This part carries six free-swinging blades under a robotic mower and spins at 2,400 rpm in either direction.

Heights are from the blades' plane, upward. The motor's hub has a flange 48 mm across, whose face is at 16.5 mm, and a 24 mm spigot 2.5 mm long below it. Three M4 screws go up into it on a 36 mm circle. The hub's nut hangs down to 10.9 mm.

The blades are 35 x 18 x 0.6 mm, with a hole 9.5 mm from the inner end, and their tips must reach a radius of 118.5 mm. Each hangs on an M4 screw with a shoulder 1.2 mm long, which ends at the blades' plane. A guard surrounds everything: roof at 25.8 mm, skirt at a radius of 125.5 mm.

Each blade pulls outward with 16 N; the stalled motor gives 0.65 N m. The whole must stop within two seconds, so keep it light. Stones and wet grass are normal.

Lightness settles the material. Glass-filled nylon weighs half as much as aluminium and doesn't rust, and at a rim speed of 26 m/s its own spin loads it with only about 1,360 × 26² = 0.9 MPa.

The tips' radius less 25.5 mm puts the blade screws at 93 mm. The disc ends at 104 mm, so 14.5 mm of each blade cuts beyond it. The flat around the screws lies at 1.2 mm, the length of their shoulder, which leaves a 0.6 mm blade free to swing.

The middle is dished up to the hub's face, so that nut and screw heads stay well above the blades and out of the grass. A bore of 24.2 mm centres it on the spigot.

Walls are 3 mm, but the upturned edge thins to 2.3 mm at its top. Six bosses on top take threaded inserts in blind 5 mm holes, and a 2 mm rib runs from each toward the middle. The ribs face up and the underside stays smooth for the grass. The edge turns up to 7 mm and stiffens the rim.

The ribs stand up to 4.7 mm high, and with upright sides they would drag in the mould. So each side has 0.5° of draft; that leaves a rib 1.9 mm thick at its top, and 1.8 mm at its inner end, where the dish lifts it.

CAD program (build123d, mm):

```python
"""Cutting disc."""

import math
from build123d import *

WALL, DRAFT = 3.0, 1.5
BOSS = 8.4
BLADES = 6
BLADE_PCD = 186
DISC_R = 104
DISC_Z = 16.5
HUB_PCD = 36


def tan(degrees):
    return math.tan(math.radians(degrees))


def polar(r, degrees):
    return r * math.cos(math.radians(degrees)), r * math.sin(math.radians(degrees))


def circle_of(pcd, count, first=0):
    return [polar(pcd / 2, first + 360 * k / count) for k in range(count)]


def outline(corners, z=0, inset=0):
    """A closed wire through corners (x, y, radius), its sides moved inward by inset."""
    if sum(a[0] * b[1] - b[0] * a[1] for a, b in zip(corners, corners[1:] + corners[:1])) < 0:
        corners = corners[::-1]
    points, bends = [Vector(c[0], c[1], z) for c in corners], []
    for k, p in enumerate(points):
        u, v = (p - points[k - 1]).normalized(), (points[(k + 1) % len(points)] - p).normalized()
        turn = math.atan2(u.cross(v).Z, u.dot(v))
        inward = Vector(-u.Y - v.Y, u.X + v.X).normalized()
        p, r = p + inward * (inset / math.cos(turn / 2)), corners[k][2] if len(corners[k]) > 2 else 0
        r = r and max(r - inset * math.copysign(1, turn), 0.3)
        lead = r * math.tan(abs(turn) / 2)
        bends.append((p - u * lead, p + inward * math.copysign(r / math.cos(turn / 2) - r, turn), p + v * lead, r))
    edges = []
    for k, (a, mid, b, r) in enumerate(bends):
        edges += [Edge.make_three_point_arc(a, mid, b)] if r else []
        edges.append(Edge.make_line(b, bends[(k + 1) % len(bends)][0]))
    return Wire(edges)


def taper(corners, z0, z1, inset=0, draft=DRAFT, on=Plane.XY):
    """The outline raised from z0 to z1, narrowing by the draft."""
    first = on * outline(corners, z0, inset)
    if not draft:
        return Solid.extrude(Face(first), on.z_dir * (z1 - z0))
    return Solid.make_loft([first, on * outline(corners, z1, inset + abs(z1 - z0) * tan(draft))], ruled=True)


def pin(x, y, z0, z1, d, draft=0.6, on=Plane.XY):
    """A round of diameter d at z0 that narrows toward z1; a negative draft widens it."""
    base = Plane(on.from_local_coords((x, y, z0)), on.x_dir, on.z_dir * math.copysign(1, z1 - z0))
    if not draft:
        return Solid.make_cylinder(d / 2, abs(z1 - z0), base)
    return Solid.make_cone(d / 2, d / 2 - abs(z1 - z0) * tan(draft), abs(z1 - z0), base)


def boss(x, y, face, root, d=BOSS, on=Plane.XY):
    return pin(x, y, face, root, d, -0.8, on)


def drilled(x, y, z0, z1, d, on=Plane.XY):
    return pin(x, y, z0, z1, d, 0, on)


def turned(profile):
    """The profile (radius, z, corner radius) revolved about z."""
    return Solid.revolve(Face(SIDE * outline(profile)), 360, Axis.Z)


def about(shape, count, first=0):
    return [shape.rotate(Axis.Z, first + 360 * k / count) for k in range(count)]


def cut(*tools):
    add(list(tools), mode=Mode.SUBTRACT)


def common(a, b):
    return Compound(a.intersect(b).solids())


SIDE = Plane((0, 0, 0), (1, 0, 0), (0, -1, 0))        # x and z as seen from the right; its normal is -y
DISC_SEAT = 1.2

with BuildPart() as part:
    add(turned([(12.1, DISC_Z - WALL), (29, DISC_Z - WALL), (72, DISC_SEAT), (DISC_R - 3, DISC_SEAT), (DISC_R, 7), (DISC_R - 2.6, 7), (DISC_R - 4.4, DISC_SEAT + WALL), (73, DISC_SEAT + WALL), (30, DISC_Z), (12.1, DISC_Z)]))
    add([boss(x, y, 10.5, 3, 10) for x, y in circle_of(BLADE_PCD, BLADES)])
    # each rib is its side view, cut from a bar whose sides have draft
    add(about(common(taper([(34, DISC_Z - 2.5), (72, 3), (90, 3), (90, 8), (72, 9)], -2, 2, draft=0, on=SIDE), taper([(30, -1), (95, -1), (95, 1), (30, 1)], 2, 15, draft=0.5)), BLADES))
    cut(*[drilled(x, y, DISC_SEAT, DISC_SEAT + 7.3, 5) for x, y in circle_of(BLADE_PCD, BLADES)], *[drilled(x, y, 10, 22, 4.5) for x, y in circle_of(HUB_PCD, 3)])

result = part.part
```
